Rain must not get past the robot's lid, either into the load tub or into the slot beside it through which the lid's strut passes. Design the seal between the lid and the flat rim below.

The rim is at z 543 and the locked lid's flat underside at z 548.5. In plan, with x forward and y left, the tub's flange covers x -212 to 214 and y ±185. The strut's slot covers x -245 to -135 and y 188 to 220. Both must lie inside the sealed line. At the front, screw heads start at x 228.

The latch can spare about 50 N at the front for squeezing the seal, which means 100 N over the whole of it. It sees sun at the edges, frost and daily opening. We fit 40 a year.

The force sets the material. One loop round tub and slot is about 1.75 m long. At 10 mm wide, soft EPDM sponge that pushes back with 5 kPa needs 1.75 x 0.010 x 5000 = 87 N, inside the 100 N allowed. A sponge one fifth firmer would exceed that.

The sponge is 8 mm high and is squeezed to 5.5 mm, about 30%, which leaves room for an uneven lid.

The width also fits the front, where 14 mm lie between the tub's flange and the screw heads. The seal takes 10 of them, with 2 mm free on each side.

It is cut in one piece from sheet on a steel-rule die, so there is no joint to leak. The loop steps outward round the slot, with rounded corners.

CAD program (build123d, mm):

```python
"""Lid seal. Soft EPDM sponge (5 kPa); the locked lid squeezes it from 8 to 5.5 with about 90 N. x and y are the robot's; z = 0 is the rim, at the robot's z 543"""

from build123d import *

STRUT_SLOT = (-245, -135, 188, 220)  # from x, to x, from y, to y
BAY_X = (-205, 207)
BAY_HALF_W = 178
TUB_LAP = 7
SEAL = (10, 8)


def rounded_polygon(corners):
    """A flat face from (u, v) or (u, v, corner radius)."""
    face = Face(Wire.make_polygon([c[:2] for c in corners]))
    for u, v, r in (c for c in corners if len(c) > 2):
        face = face.fillet_2d(r, [face.vertices().sort_by_distance((u, v, 0))[0]])
    return face if face.normal_at().Z > 0 else -face


SIDES = (-1, 1)  # signs that move a lower and an upper bound outward


def seal_outline(out, r):
    """One loop round the tub's flange and the strut's slot: out beyond the slot, and 2 more than that beyond the flange."""
    (rear, front), half = (x + s * (TUB_LAP + 2 + out) for s, x in zip(SIDES, BAY_X)), BAY_HALF_W + TUB_LAP + 2 + out
    start, end, inner, outer = (v + s * out for s, v in zip(SIDES * 2, STRUT_SLOT))
    return rounded_polygon([(front, -half, r), (front, half, r), (end, half, 4), (end, outer, r), (start, outer, r), (start, inner, r), (rear, inner, 4), (rear, -half, r)])


with BuildPart() as seal:
    with BuildSketch():
        add(seal_outline(SEAL[0], SEAL[0] + 4))
        add(seal_outline(0, 4), mode=Mode.SUBTRACT)
    extrude(amount=SEAL[1])

result = seal.part
```
